- A contact face on a truck's side, on which a charger's spring brush lands.
- Current: 100 A at 24 V, for up to two hours.
- Datum: middle of its flat back, which lies on an insulating block.
- Current leaves through the end of a copper post, 15.8 in diameter, 19 to one side of the middle; an M8 screw runs through the post.
- Another screw, M6 in a sleeve, is 19 to the other side.
- The brush slides over the whole outer face, so nothing may stand proud.
- The neighbouring bar's middle is 78 away, with pilot contacts and fixing screws between them.
- Indoor air, some dust.
- Needed: 400 a year.

Copper carries the current with little heat, and tin keeps the face from tarnishing. The bar is 106 x 24 x 8. At its weakest section, through the M8 hole and its countersink, about 100 mm² remain, so 100 A is 1 A/mm². A length of 106 gives the docking truck some tolerance.

Both screws are countersunk, which leaves the face flat for the brush. The holes differ on purpose: the M8 clamps the bar on its current post, while the M6 only holds the other end. The same bar, turned end for end, serves as the second pole.

It is laser-cut from plate with corners of radius 4, then countersunk, tumbled and tinned. The screw heads lie flush when new, so there is no depth for wear above them; a worn bar has to be replaced.

The part in CadQuery (millimetres):

```python
"""Charge bar."""

import cadquery as cq

CHARGE_BAR = (106, 24, 8)
CHARGE_STUDS = 38
CLEAR = {3: 3.4, 4: 4.5, 5: 5.5, 6: 6.6, 8: 9, 10: 11, 12: 13.5}


def countersink(body, d, places, sink=0):
    """For ISO 10642 heads that lie so far under the face."""
    top = body.faces(">Z").workplane(origin=(0, 0, 0))
    return top.pushPoints(places).cskHole(CLEAR[d], 2 * (1.12 * d + sink), 90)


def make_charge_bar():
    bar = cq.Workplane("XY").box(*CHARGE_BAR, centered=(True, True, False)).edges("|Z").fillet(4)
    bar = countersink(bar, 8, [(CHARGE_STUDS / 2, 0)])
    bar = countersink(bar, 6, [(-CHARGE_STUDS / 2, 0)])
    return bar


result = make_charge_bar()
```
